A wheelchair's seat post slides in a round steel column and is fixed by one M8 x 25 cap screw from the front. The screw's head needs a firm, flat seat on the round column. Design that seat.

Datum: the point where the screw's axis crosses the column's axis at a right angle.

- The column is 43 mm in outside diameter.
- The screw's head is 13 mm across and is used without a washer.
- The thread it enters starts 17 mm in front of the datum. At least 12 mm of thread must engage.
- The screw is tightened to 25 N·m, which pulls with about 15.6 kN.
- The part stays on the column for good and gets the frame's coating.
- 50 are needed a year.

On a bare round tube the head would touch along a line and dent it. A block hollowed to the column's 43 mm round gives the head a flat and spreads its pull.

I mill it from S235 flat bar, which welds readily to the column. It is 28 mm wide and 24 mm high, so the pull reaches the tube over about 620 mm², at 25 MPa. The head's bearing face is at least 12.33 mm across, and the hole's mouth is 9.4 mm, so 50 mm² carry about 310 MPa under the head. That is above the steel's yield of 235, but below the 490 or so that handbooks allow for S235 under a screw's head.

The block is 5 mm thick at its crest. That puts the flat 26.5 mm from the column's axis and leaves 15.5 mm of the screw in the thread. The hole is 8.2 mm, close to the screw, so that the seat has little play in height. The two front edges are rounded by 2 mm, which leaves a flat 24 mm wide for the 13 mm head.

The rounding under an M8 cap screw's head reaches up to 9.2 mm across, 1 mm more than the hole, so on a sharp edge the head wouldn't lie flat. The hole therefore has a 90° countersink in front, 9.4 mm across and 0.6 mm deep.

I have the hole and a circle of the flat around it, 15 mm across, masked when the frame is powder coated, and the bare rim around the head waxed once the screw is tight; the rest of the flat gets the coat, so that it doesn't rust: a coat of 0.08 mm would leave the screw only 0.04 mm of play, and under the head it would creep and slacken the screw.

CAD program (build123d, mm):

```python
"""Bolt saddle."""

from build123d import *

COLUMN_D = 43
SADDLE = (28, 24, 5)
SEAT_BOLT_HOLE = 8.2
HOLE_MOUTH = 9.4  # clears the rounding under the screw's head
ORIGIN = Location()
SUB = Mode.SUBTRACT


def aim(at, z, x=None):
    return Location(Plane(origin=at, z_dir=z, x_dir=x))


def up(z):
    return Pos(0, 0, z)


def listed(items):
    return items if isinstance(items, list) else [items]


def peg(places, d, z0, z1, mode=Mode.ADD):
    with Locations(*[p * up((z0 + z1) / 2) for p in listed(places)]):
        Cylinder(d / 2, abs(z1 - z0), mode=mode)


def hole(places, d, z0, z1):
    peg(places, d, z0, z1, SUB)


def span(width):
    return -width / 2, width / 2


def prism(sketch, z0, z1, mode=Mode.ADD, place=ORIGIN):
    """Extrudes a flat sketch from z0 to z1 of a place."""
    extrude(place * up(z0) * sketch, amount=z1 - z0, dir=Plane(place).z_dir, mode=mode)


def outline(points, radius=0):
    """A polygon; a third number at a corner is its own radius."""
    with BuildSketch() as sketch:
        flat = [tuple(p[:2]) for p in points]
        area = sum(a[0] * b[1] - a[1] * b[0] for a, b in zip(flat, flat[1:] + flat[:1]))
        Polygon(*(flat if area > 0 else flat[::-1]), align=None)
        for p in points:
            if r := (p[2] if len(p) > 2 else radius):
                fillet(sketch.vertices().sort_by_distance((*p[:2], 0))[0], r)
    return sketch.sketch


def saddle_outline():
    width, _, crest = SADDLE
    with BuildSketch() as shape:
        add(outline([(x, y, 2 * (y < 0)) for x, y in ((-width / 2, 0), (-width / 2, -COLUMN_D / 2 - crest), (width / 2, -COLUMN_D / 2 - crest), (width / 2, 0))]))
        Circle(COLUMN_D / 2, mode=SUB)
    return shape.sketch


with BuildPart() as saddle:
    prism(saddle_outline(), *span(SADDLE[1]))
    hole(aim((0, 0, 0), (0, -1, 0)), SEAT_BOLT_HOLE, 0, COLUMN_D)  # masked for the powder coat, with a 15 mm circle of the flat
    chamfer(saddle.edges().filter_by(GeomType.CIRCLE).sort_by(Axis.Y)[0], (HOLE_MOUTH - SEAT_BOLT_HOLE) / 2)  # the hole's front edge

result = saddle.part
```
